- Eleven of these link a condenser's tubes into one path for refrigerant, so 11,000 are needed a year.
- Each joins two parallel copper mouths, 25.4 mm apart between centres and level with each other. Their plane is the datum.
- Each mouth has a 6.54 mm bore, flared over its first millimetre. The bore runs on straight behind it.
- An end plate lies 4 mm behind the datum, and a frame upright as near as 22.5 mm in front.
- The joints are silver-brazed by torch and must stay tight for the machine's life; the refrigerant burns.
- Pressure: 25 bar at up to 70 °C.

The mouths fix the centres, and their bore calls for 6.35 mm tube: 0.19 mm of play, about 0.1 mm all round, which silver solder fills by capillary action. Copper matches the condenser's tubes and bends to the 12.7 mm radius, twice its diameter, without a special grade.

Each leg is straight for 10 mm. Six go into the mouth; four stay outside, so the bend's distorted section keeps clear of the joint and the flame can get round it. Neither leg nor bore has a stop at six, though: the bore runs on, and a loose bend can slide in the other four until its curve meets the mouth. So each leg has a ring of ink 1 mm wide, which starts 6 mm from its end and so stays out of the lap. The bend is set with both rings showing in full, their inner edges at the mouths. The flame may burn the ink off, so a clamp on the crown holds the bend there until the solder has set.

The lap is ample. At 25 bar the pressure pushes each leg out with 2.5 × π/4 × 6.54² = 84 N, over π × 6.35 × 6 = 120 mm² of solder, so 0.7 MPa.

With a 0.75 mm wall the straight tube sees 2.5 × 6.35 / 1.5 = 11 MPa, which leaves a margin for thinning in the bend. The crown stands 19.9 mm out, 2.6 mm short of the upright.

CAD program (build123d, mm):

```python
"""Return bend. Z = 0 is at the ends of the legs, 6 mm behind the plane of the mouths; the crown points to +Z."""

from build123d import *

SMALL_TUBE = 6.35
TUBE_WALL = 0.75
TUBE_PITCH = 25.4
BEND_LEG = 10  # inked all round from 6 to 7 mm from its end, to show how far it goes in
CUT = Mode.SUBTRACT


def pipe(path, d, bore):
    with BuildSketch(Plane(path @ 0, z_dir=path % 0)) as section:
        Circle(d / 2)
        Circle(bore / 2, mode=CUT)
    sweep(section.sketch, path)


d = SMALL_TUBE
leg = BEND_LEG
wall = TUBE_WALL

with BuildPart() as part:
    with BuildLine(Plane.XZ) as path:
        r = TUBE_PITCH / 2
        Line((-r, 0), (-r, leg))
        ThreePointArc((-r, leg), (0, leg + r), (r, leg))
        Line((r, leg), (r, 0))
    pipe(path.wire(), d, d - 2 * wall)

result = part.part
```
